- This piece closes the top of a cabinet doorway, holds the door's upper pivot and stops the door when it is open.
- Datum: x = 0 at the doorway's middle, y = 0 at the front panel's outer face, z = 0 at the doorway's top edge.
- Front panel: 1.52 mm sheet steel, above the doorway.
- Two frame posts: front faces at y = 22, from x = 166.7 outward on each side; mild steel.
- Pivot: a 6 mm shoulder at x = 149, y = 9, with a 10 mm head above. The shoulder allows up to 4 mm of material above z = 0.
- Door stop: an 18 mm round head that arrives from behind at x = 68, between z = 12.5 and 21.5, and must be met at y = 22.
- Load: 190 N forward at the stop, from 50 N at the door's free edge.
- 150 a year, indoors.

An angle does all three jobs. Its flat leg runs from the panel's inner face back to y = 22 and carries the pivot. Its upright leg, 40 mm high, lies against the posts and meets the stop's head with its rear face.

I cut it from 3.04 mm DC01 and fold it once, with an inside radius of 3 mm. At 352 mm long it laps each post by 9 mm for welding.

The stop pushes forward, so the flat leg works on edge. Taken alone across the 333 mm between posts, it sees 13 200 N mm on 212 mm³, or 62 MPa; the upright leg and the panel only help.

The pivot hole is 6.2 mm and is drilled after folding, so the bend can't shift it. The pivot's head clears the upright leg by 5 mm and stays off the bend.

The model, in CadQuery:

```python
"""Door lintel."""

import cadquery as cq

SHEET = 1.52
DECK_T = 3.04
BRACKET_R = 3
CAB_R = 22
HINGE_X = 149
HINGE_Y = 9
HINGE_HOLE = 6.2
LINTEL_W = 352
LINTEL_H = 40

bend = BRACKET_R + DECK_T  # outside radius of the fold

lintel = (
    cq.Workplane("YZ")
    .moveTo(SHEET, 0)
    .lineTo(CAB_R - bend, 0)
    .tangentArcPoint((CAB_R, bend), relative=False)
    .lineTo(CAB_R, LINTEL_H)
    .lineTo(CAB_R - DECK_T, LINTEL_H)
    .lineTo(CAB_R - DECK_T, bend)
    .tangentArcPoint((CAB_R - bend, DECK_T), relative=False)
    .lineTo(SHEET, DECK_T)
    .close()
    .extrude(LINTEL_W / 2, both=True)
)

lintel = lintel.cut(
    cq.Workplane("XY")
    .moveTo(HINGE_X, HINGE_Y)
    .circle(HINGE_HOLE / 2)
    .extrude(DECK_T)
)

result = lintel
```
